Four shafts in a robot's wrist each turn in two ball bearings, 20 × 42 × 12 mm, which this part holds in an 80 mm bore, so that shaft and mitre gear go in as one unit and the gear's depth can be shimmed. Measured from the casting's face round that bore, the inner bearing ends 47 mm in and the outer one 6 mm out, four M5 threads lie on a 96 mm circle, and a gear 112 mm across runs 14 mm out. In one of the four places the casting is only 13 mm thick, and the part also carries the tilting wrist head, on a bearing with an 80 mm bore from 27 to 37 mm in and with a lip seal from 16 to 26 mm, under about 2.6 kN; 1,200 are needed a year.

Making all four alike means designing for the hardest place, where the sleeve stands out of a thin wall and bears the wrist head. C45 gives the seal lip and the bearing ring a firm steel surface, which aluminium would not. The outside is 80.012 mm over its whole length, so the same diameter fits the casting and the head's bearing.

Bending is no concern: 2.6 kN at 32 mm is 83 N m on a thick 80 mm tube, about 2 MPa.

The two seats are at the ends, which puts the bearings' middles 41 mm apart and keeps the shaft from tilting. A 36 mm bore between them leaves a 3 mm shoulder behind each outer ring.

The flange is 110 mm across and 6 mm thick. With 5 mm screw heads it stays 3 mm under the gear, and shims go beneath it.

The model, in CadQuery:

```python
"""Bearing cartridge. z runs outward from the point where the mitre gears' axes meet; the casting's face is at z = 106."""

import cadquery as cq

TIGHT = 0.012  # k6 on a shaft
SNUG = 0.004  # K6 or j6 at a bearing ring that stands still and is held both ways
CLEAR = {3: 3.4, 4: 4.5, 5: 5.5, 6: 6.6, 8: 9, 10: 11, 12: 13.5, 16: 17.5}

BEARING = (20, 42, 12)  # 6004
POCKET_FLOOR = 106
CARTRIDGE_D, CARTRIDGE_FLANGE, CARTRIDGE_NOSE = 80, 110, 59
CARTRIDGE_HOLES = (96, 4)  # bolt circle diameter, count
CARTRIDGE_COLLAR = 6
CARTRIDGE_BACK = POCKET_FLOOR + CARTRIDGE_COLLAR


def cartridge_profile(d, flange, nose, back, bearing, way):
    """A flanged sleeve with a bearing seat in both ends."""
    seat, width = (bearing[1] - SNUG) / 2, bearing[2]
    return [
        (d / 2 - 1, nose),
        (d / 2, nose + 2),
        (d / 2, back - CARTRIDGE_COLLAR),
        (flange / 2, back - CARTRIDGE_COLLAR),
        (flange / 2, back - 0.5),
        (flange / 2 - 0.5, back),
        (seat + 0.5, back),
        (seat, back - 0.5),
        (seat, back - width),
        (way / 2, back - width),
        (way / 2, nose + width),
        (seat, nose + width),
        (seat, nose + 0.5),
        (seat + 0.5, nose),
    ]


CARTRIDGE_PROFILE = cartridge_profile(CARTRIDGE_D + TIGHT, CARTRIDGE_FLANGE, CARTRIDGE_NOSE, CARTRIDGE_BACK, BEARING, 36)

bolt_circle_d, count = CARTRIDGE_HOLES

result = (
    cq.Workplane("XZ")
    .polyline(CARTRIDGE_PROFILE)
    .close()
    .revolve(360, (0, 0, 0), (0, 1, 0))
    .faces(">Z")
    .workplane(origin=(0, 0, CARTRIDGE_BACK))
    .polarArray(bolt_circle_d / 2, 180 / count, 360, count)
    .hole(CLEAR[5])
)
```
